This panel closes the back of a service robot's body and carries its switches. Sizes are from the centreline, seen from behind, and from the floor plate's top.

- Two posts have M4 threads 227.3 to each side, at heights 66, 198, 330 and 462. Corner strips clamp the panel's edges there; their bends start at 236.5.
- A cross rail begins at 508.
- Key switch and reset button, M22 (22.3 holes): 185 left, at 190 and 460.
- D-size XLR socket: 135 left, at 190; 24 hole, two M3 screws at -9.5/+12 and +9.5/-12.
- M8 aerial: 120 left, at 360.
- Battery leads in 22 mm grommets: 68.5 each side, at 161.5.
- Warm air must leave from the bays below and above a shelf at 242; no finger may enter.
- A battery cover hides 94 each side from 52 to 196, and a wheel hood everything below 52.
- Dry rooms; five a year.

The panel only has to carry small devices and the push of a plug, and it is held along both upright edges. A flat sheet of 5052 aluminium, 1.2 mm thick, does that, and one laser program cuts every opening. It gets black powder coating.

It is 470.6 wide, which stays 1.2 mm clear of each strip's bend, and 507 high, so that 0.5 mm is left under the cross rail and at the floor plate. Eight 4.5 mm holes take the strips' screws.

Warm air leaves by twelve slots of 60 x 5 mm, too narrow for a finger. Six lie one above the other 155 mm to the right, beside the battery cover and above the hood, for the lower bay. The other six sit at heights 310 to 340, above that cover, and serve the bay over the shelf. The switch, socket and reset button stay together on the left, away from the slots.

The part in CadQuery (millimetres):

```python
"""Rear panel, its outer face on +z; seen from behind, x runs right from the centreline and y up.

y = 0 lies 264 above the floor plate's top. The heights among the constants count from the ground, 160 below that top, but END_SCREWS count from y = 0.
"""

import cadquery as cq

SIDES = (1, -1)
CLEAR = {1.6: 1.8, 3: 3.4, 4: 4.5, 5: 5.5, 6: 6.6, 8: 9, 12: 12.5}
PANEL_HOLE = 22.3
XLR_HOLE = 24
XLR_SCREWS = [(-9.5, 12), (9.5, -12)]
HALF_WIDTH = 240
DECK_Z = 690
DECK_T = 2
FLOOR_Z = 155
FLOOR_T = 5
SKIN = 1.5
PANEL_T = 1.2
BAR = 20
PANEL_PLAY = 1
FLOOR_TOP, DECK_UNDER = FLOOR_Z + FLOOR_T, DECK_Z - DECK_T
PANEL_HEIGHT, PANEL_MID = DECK_UNDER - FLOOR_TOP - PANEL_PLAY, (DECK_UNDER + FLOOR_TOP) / 2
WALL = SKIN + PANEL_T
POST_X = HALF_WIDTH - WALL - BAR / 2
END_SCREWS = (-198, -66, 66, 198)
REAR_Z, SWITCH_X, SOCKET_X, RESET_Z, AERIAL_X, AERIAL_Z = 350, -185, -135, 620, -120, 520
VENTS = [(155, z) for z in range(240, 330, 15)] + [(x, z) for x in (60, 140) for z in (470, 485, 500)]
VENT_LENGTH, VENT_WIDTH = 60, 5
BATTERY = (77, 181, 167)
BATTERY_GAP = 7
TERMINAL_INSET, TERMINAL_DROP = 12, 7
BATTERY_TOP = FLOOR_TOP + SKIN + BATTERY[2]
TERMINAL_X, TERMINAL_Z = BATTERY[0] + BATTERY_GAP / 2 - TERMINAL_INSET, BATTERY_TOP - TERMINAL_DROP
TUBE_HOLE = 22

END_PANEL_HALF = POST_X + BAR / 2 - 2
END_PANEL_SCREWS = [(s * POST_X, z) for s in SIDES for z in END_SCREWS]
REAR_DEVICES, SOCKET_AT = [(SWITCH_X, z - PANEL_MID) for z in (REAR_Z, RESET_Z)], (SOCKET_X, REAR_Z - PANEL_MID)
BATTERY_WAYS = [(s * TERMINAL_X, TERMINAL_Z - PANEL_MID) for s in SIDES]

panel = (
    cq.Workplane("XY")
    .center(0, -BAR / 2)
    .rect(2 * END_PANEL_HALF, PANEL_HEIGHT - BAR)
    .extrude(PANEL_T)
    .edges("|Z")
    .fillet(1)
    .faces(">Z")
    .workplane(origin=(0, 0, 0))
    .pushPoints(END_PANEL_SCREWS)
    .hole(CLEAR[4])
    .pushPoints(REAR_DEVICES)
    .hole(PANEL_HOLE)
    .pushPoints([SOCKET_AT])
    .hole(XLR_HOLE)
    .pushPoints([(SOCKET_AT[0] + x, SOCKET_AT[1] + y) for x, y in XLR_SCREWS])
    .hole(CLEAR[3])
    .pushPoints(BATTERY_WAYS)
    .hole(TUBE_HOLE)
    .pushPoints([(AERIAL_X, AERIAL_Z - PANEL_MID)])
    .hole(8.3)
    .pushPoints([(x, z - PANEL_MID) for x, z in VENTS])
    .slot2D(VENT_LENGTH, VENT_WIDTH)
    .cutThruAll()
)

result = panel
```
